Two hull sections of a 320 mm flooded vehicle meet at a quick joint; design the male ring. Datum: the joint face, on the hull axis. The ring lies ahead of it.

- Aft, it enters a bore 280 across and at least 30 deep. A 4 × 16 dowel at the top, radius 144.5, sits half in each ring.
- A bought V-band, 16 wide over both rings, grips flanks of 20° that start 3.5 from the joint face at radius 155. Its inner radius is 150.5.
- Ahead, a shell of inside radius 154 ends 14.8 from the face.
- Two rails, 15 thick and centred 107.5 each side, end 45 ahead, with M8 threads 50 above and below the axis.
- Cables and flotation pass through the middle.

Hoisting puts 930 N m of bending on the joint. Seawater; 24 a year.

Spigot, flank and shell seat must run true to each other, so the ring is turned, from 6061 tube. Only the opening in its web is milled. It is hard anodised against seawater, with the seats of its four screw heads masked: through them and the screws it shares the zinc anodes on the frame, without which the stainless screws and band would pit it at any scratch.

The spigot is 279.84 across and 20 long, which leaves 0.16 mm in the bore and guides the sections before the band closes. Its wall is 6.9 mm. Behind the 20° flank the band's groove goes down to radius 149, clear of the band's 150.5. A lip then rises flush with the hull and shields the shell's end.

The web is 12 mm thick and lies against the rails. Bending of 930 N m over screws 100 mm apart puts 9.3 kN on a pair, or 4.7 kN on each M8, well within a stainless A4-80 screw. The web is needed only at the rails, so a window 194 wide opens the middle for cables. The dowel hole is reamed to 3.98 for a press fit.

CAD program (CadQuery, mm):

```python
"""Spigot ring."""

import math
import cadquery as cq

HULL_R = 160
WALL = 6
INNER_R = HULL_R - WALL
FRAME_R = INNER_R - 0.1
LIP = 13  # of each joint ring, between joint face and shell
EDGE_BREAK = 0.4  # on the joint rings' rims
RING_L = 45
RING_WEB = 12
RING_SPIGOT_R = 140
RING_SPIGOT_L = 20
RING_BORE_R = 133
V_TOP, V_ROOT, V_LAND, V_ANGLE, BAND_W, DOWEL_R = 155, 149, 3.5, 20, 16, 144.5
LIP_FROM = BAND_W / 2 + 1
RAIL_X = 107.5
RAIL_T = 15
RAIL_SCREW_Y = 50
RAIL_IN = RAIL_X - RAIL_T / 2
WINDOW_X = RAIL_IN - 3
CLEAR = {3: 3.4, 4: 4.5, 5: 5.5, 6: 6.6, 8: 9}


def v_flank(r):
    return V_LAND + (V_TOP - r) * math.tan(math.radians(V_ANGLE))


web, fit = RING_WEB - RING_L, RING_SPIGOT_R - 0.08
rim = [(V_TOP - EDGE_BREAK, 0), (V_TOP, -EDGE_BREAK), (V_TOP, -V_LAND), (V_ROOT, -v_flank(V_ROOT)), (V_ROOT, -LIP_FROM)]
lip = [(HULL_R - EDGE_BREAK, -LIP_FROM), (HULL_R, -LIP_FROM - EDGE_BREAK), (HULL_R, EDGE_BREAK - LIP), (HULL_R - EDGE_BREAK, -LIP)]
shell_seat = [(FRAME_R, -LIP), (FRAME_R, 1 - RING_L), (FRAME_R - 1, -RING_L)]
bore = [(90, -RING_L), (90, web)]
plug = [(RING_BORE_R, web), (RING_BORE_R, RING_SPIGOT_L), (fit - 1, RING_SPIGOT_L), (fit, RING_SPIGOT_L - 1), (fit, 0)]

half_section = cq.Workplane("XZ").polyline(rim + lip + shell_seat + bore + plug).close()

window = (
    cq.Workplane("XY")
    .circle(RING_BORE_R - 2)
    .extrude(RING_L + 1, both=True)
    .intersect(cq.Workplane("XY").box(2 * WINDOW_X, 2 * HULL_R, 4 * RING_L))
    .edges("|Z")
    .fillet(12)
)

# reamed dowel hole with a drill point
dowel_r, dowel_depth = 3.98 / 2, 8
dowel_hole = (
    cq.Workplane("XZ")
    .polyline([(0, 1), (dowel_r, 1), (dowel_r, -dowel_depth), (0, -dowel_depth - 0.6 * dowel_r)])
    .close()
    .revolve(360, (0, 0, 0), (0, 1, 0))
    .translate((0, DOWEL_R, 0))
)

ring = (
    half_section.revolve(360, (0, 0, 0), (0, 1, 0))
    .cut(window)
    .cut(dowel_hole)
    # rail screws, through the web
    .copyWorkplane(cq.Workplane("XY", origin=(0, 0, web)))
    .rarray(2 * RAIL_X, 2 * RAIL_SCREW_Y, 2, 2)
    .hole(CLEAR[8])
)

result = ring
```
